Two driven wheels throw a table tennis ball by pinching it. This part is the wheel's tread.

- Ball: 40 mm, 2.7 g, hard and smooth. It must be gripped at once, without being cracked or marked.
- Wheel axes: 87 mm apart, with the ball passing midway.
- Core: nylon rim, 40 mm across, with a seat 12.8 mm wide and a 42.4 mm flange on one side.
- Room: 27.5 mm radius about the axis. The slot through which the wheel reaches the ball is 16.4 mm wide.
- Speed: up to 9,200 rpm.
- Balls should stay centred across the tread.
- Needed: 30,000 a year.

The ball is stiff and the contact short, so the tread has to give. I use firm sponge rubber, moulded to shape.

At its waist the tread is 50 mm across. With axes 87 mm apart that leaves 37 mm for a 40 mm ball, so each tread yields 1.5 mm. The rubber is 4.9 mm thick there, which makes the squeeze about 30 %.

The tread is hollow across its width, with a radius of 22 mm, slightly more than the ball's 20. The ball touches first in the middle and then over a growing band, and the raised sides, about 0.7 mm higher, keep it centred. The outer edges are rounded by 0.8 mm so they don't tear.

The bore is 40.2 mm and the width 12.8 mm, to fill the seat. At 9,200 rpm the surface runs at 24 m/s. With a density of about 400 kg/m³ the hoop stress is 0.23 N/mm², enough to stretch sponge off its seat, so the tyre is bonded to the core.

The part in CadQuery (millimetres):

```python
"""Tyre."""

from math import sqrt
import cadquery as cq

WHEEL_D = 50
WHEEL_W = 14
HUB_D = 40
TREAD_R = 22

half = WHEEL_W / 2 - 0.6
edge = WHEEL_D / 2 + TREAD_R - sqrt(TREAD_R**2 - half**2)
tyre = (
    cq.Workplane("XZ")
    .moveTo(edge, half)
    .lineTo(HUB_D / 2 + 0.1, half)
    .lineTo(HUB_D / 2 + 0.1, -half)  # bonded, or it would lift off at speed
    .lineTo(edge, -half)
    .threePointArc((WHEEL_D / 2, 0), (edge, half))
    .close()
    .revolve(360, (0, 0, 0), (0, 1, 0))
    .edges("%CIRCLE")
    .filter(lambda e: abs(e.radius() - edge) < 0.01)
    .fillet(0.8)
)

result = tyre
```
